Gear on the shaft that tips a robot's tray. Needed: 2,000 a year.

Seen along the shaft with the tray level, angles count up from the horizontal:
- The driving pinion has 18 teeth of module 1.5, 20 degrees, 8 mm wide. Its centre is 54 mm from the shaft, at +10 degrees.
- The gear turns upward by 60 degrees, and up to 5 more before a rubber stop holds it.
- The shaft is 12 mm with a 4 mm key at 0 degrees, 1.5 mm proud. A lever arm beside the gear is on the same key, and a 6 mm pin at 25 mm radius and 0 degrees joins the two, so that both bear on it.
- Peak torque is 20 N m, both ways, several times a minute.
- A guard leaves a radius of 43.5 mm.
- Greased, with some paper dust.

A centre distance of 54 mm with 18 teeth of module 1.5 calls for 54 teeth, a 3:1 step. Only 65 degrees of them ever work, about ten teeth, so I keep fourteen. That leaves teeth to spare at both ends of the travel, and the rest of the wheel is cut away to a 13 mm hub radius. The tip radius is 42 mm, 1.5 mm inside the guard.

The tooth force is 20 N m / 40.5 mm = 494 N. On an 8 mm face that bends the root at about 100 MPa. I use 42CrMo4 plate that comes tempered to 30 HRC: it is strong enough as delivered, so no hardening follows to distort the teeth. The flanks have less in hand than the roots: they press on the pinion's at about 830 MPa, roughly what steel of 30 HRC bears for ten million loads. So look for pits whenever the grease is renewed.

The blank is laser cut, its bore reamed to 12.03 mm and the keyway broached. The teeth are hobbed last, located on that bore, so they run true to the shaft. The pin hole is 5.98 mm, a press fit. Blackening adds almost nothing to the size.

CAD program (CadQuery, mm):

```python
"""Sector gear."""

import math
import cadquery as cq

SHAFT_D = 12
SPACER_PLAY = 0.03
SLIP_BORE_D = SHAFT_D + SPACER_PLAY
DOWEL_GRIP = 0.02
KEY_W = 4
KEYWAY_TO = 7.8
PIN_D = 6
ARM_PIN_AT = 25
MODULE = 1.5
SECTOR_TEETH = 54
BACKLASH = 0.08
SECTOR_T, SECTOR_HUB_R, SECTOR_SPAN = 8, 13, (-10, 3)


def polar(radius, angle):
    return radius * math.cos(math.radians(angle)), radius * math.sin(math.radians(angle))


def sector_outline(teeth, first, last):
    """Involute teeth first to last, at 20 degrees; tooth 0 lies on +X.

    The flanks of the sector end in the middle of a gap.
    """
    pitch_r = MODULE * teeth / 2
    base_r, root_r, tip_r = pitch_r * math.cos(math.radians(20)), pitch_r - 1.25 * MODULE, pitch_r + MODULE

    def involute(radius):
        pressure = math.acos(min(base_r / radius, 1))
        return math.tan(pressure) - pressure

    def point(tooth, side, radius):
        half = (math.pi * MODULE / 2 - BACKLASH) / (2 * pitch_r) + involute(pitch_r) - involute(radius)
        return polar(radius, 360 * tooth / teeth + side * math.degrees(half))

    radii = [root_r + (tip_r - root_r) * k / 4 for k in range(5)]
    start, end = 360 * (first - 0.5) / teeth, 360 * (last + 0.5) / teeth

    outline = cq.Workplane("XY").moveTo(*polar(root_r, start))
    for tooth in range(first, last + 1):
        rise = [point(tooth, -1, r) for r in radii]
        fall = [point(tooth, 1, r) for r in reversed(radii)]
        outline = (
            outline.radiusArc(rise[0], -root_r)
            .threePointArc(rise[1], rise[2])
            .threePointArc(rise[3], rise[4])
            .radiusArc(fall[0], -tip_r)
            .threePointArc(fall[1], fall[2])
            .threePointArc(fall[3], fall[4])
        )
    return (
        outline.radiusArc(polar(root_r, end), -root_r)
        .lineTo(*polar(tip_r - 6, end))
        .lineTo(*polar(SECTOR_HUB_R, end + 68))
        .threePointArc(polar(SECTOR_HUB_R, (start + end) / 2 + 180), polar(SECTOR_HUB_R, start - 68))
        .lineTo(*polar(tip_r - 6, start))
        .close()
    )


def keyed_bore(d, key_w, key_to):
    keyway = cq.Workplane("XY").box(key_to, key_w, SECTOR_T, centered=(False, True, False))
    return cq.Workplane("XY").circle(d / 2).extrude(SECTOR_T).union(keyway)


def hub_holes():
    """The keyed bore and the pin hole; the lever arm beside the gear has the same."""
    pin_hole = cq.Workplane("XY").center(ARM_PIN_AT, 0).circle((PIN_D - DOWEL_GRIP) / 2).extrude(SECTOR_T)
    return keyed_bore(SLIP_BORE_D, KEY_W, KEYWAY_TO).union(pin_hole)


result = sector_outline(SECTOR_TEETH, *SECTOR_SPAN).extrude(SECTOR_T).cut(hub_holes())
```
